- Carries a flat radio antenna below the hinge of a folding mount on a drone.
- Datum: the hinge's pivot, 194.5 mm above the ground. Keep 20 mm clear of the ground.
- From above comes a 6 mm carbon pin, to be bonded in. The hinge piece ends 22 mm below the pivot, and the pin reaches 62 mm below it.
- The antenna is 30.5 × 6 × 116 mm and hangs upright, its broad face beside the pin. Its top is 48.5 mm below the pivot and must stay open, for the cable leaves there.
- The antenna must be held without rattle and locked against dropping.
- No metal near the antenna.
- Load: a 20 N knock 130 mm below the pivot.
- Sun, rain and vibration; 200 a year.

No metal may come near the antenna, and the shape is all thin walls, so I print it in PA12. A stalk 8.5 mm square takes 40 mm of the pin in a 6.2 mm hole. It runs on to 83 mm below the pivot, where a 9 mm band grips the antenna. A second band at the bottom has a floor and forms a shoe. The antenna slides in from above and can't fall through. Its upper 25 mm stay bare for the cable.

A carbon pin would defeat the ban on metal: carbon fibre conducts too, and the pin's last 13.5 mm lie only 1.5 mm behind the antenna's top, where they could detune and shade it. No holder may be bonded to a carbon pin, so I ask the pin's designer for a glass-fibre rod of the same size, 6 × 55 mm, which fits the same hole. The knock puts 20 × 108 = 2.16 N m on it where it leaves the hinge piece, 102 MPa, and a pultruded glass rod bears several times that.

A back plate 1.8 mm thick joins the two bands. Alone it would be too weak: the knock puts 20 × 47 = 0.94 N m on it, 71 MPa. Glued in, the antenna's own 6 mm section carries nearly all of that, at about 5 MPa if it is solid. So the glue is part of the structure and must be checked.

The shoe ends 166 mm below the pivot, 28 mm above the ground.

The model, in build123d:

```python
"""Antenna holder. A stalk round a glass-fibre pin, a back plate, a band and a shoe; origin on the pivot above it."""

from build123d import *

LEAD_IN = 0.3
KNUCKLE_L = 22
ROD_D = 6
SOCKET_L = 15
ANTENNA = (30.5, 6, 116)
ANTENNA_TOP = 48.5
STALK, BAND_AT, BAND_H, HOLDER_WALL = 8.5, 74, 9, 1.8
STALK_PIN_L = 55  # not carbon, which conducts: its end lies behind the antenna
ANTENNA_Y = -(STALK + ANTENNA[1]) / 2 - 0.25

w, t, h = ANTENNA
back, foot = ANTENNA_Y + t / 2, -ANTENNA_TOP - h
with BuildPart() as holder:
    with BuildSketch(Plane.XY.offset(-KNUCKLE_L)):
        RectangleRounded(STALK, STALK, 1.5)
    extrude(amount=KNUCKLE_L - BAND_AT - BAND_H)
    with Locations((0, 0, -KNUCKLE_L)):
        CounterSinkHole(ROD_D / 2 + 0.1, ROD_D / 2 + 0.1 + LEAD_IN, STALK_PIN_L - SOCKET_L + 0.5, 90)
    with Locations((0, back, foot)):
        Box(w - 6, HOLDER_WALL, h + ANTENNA_TOP - BAND_AT, align=(Align.CENTER, Align.MIN, Align.MIN))
    for z in (-BAND_AT - BAND_H, foot - HOLDER_WALL):
        with BuildSketch(Plane.XY.offset(z)):
            with Locations((0, ANTENNA_Y - 0.15)):
                RectangleRounded(w + 0.4 + 2 * HOLDER_WALL, t + 0.3 + 2 * HOLDER_WALL, 1.5)
        extrude(amount=BAND_H)
    with Locations((0, back, foot)):
        Box(w + 0.4, t + 0.3, h, align=(Align.CENTER, Align.MAX, Align.MIN), mode=Mode.SUBTRACT)

result = holder.part
```
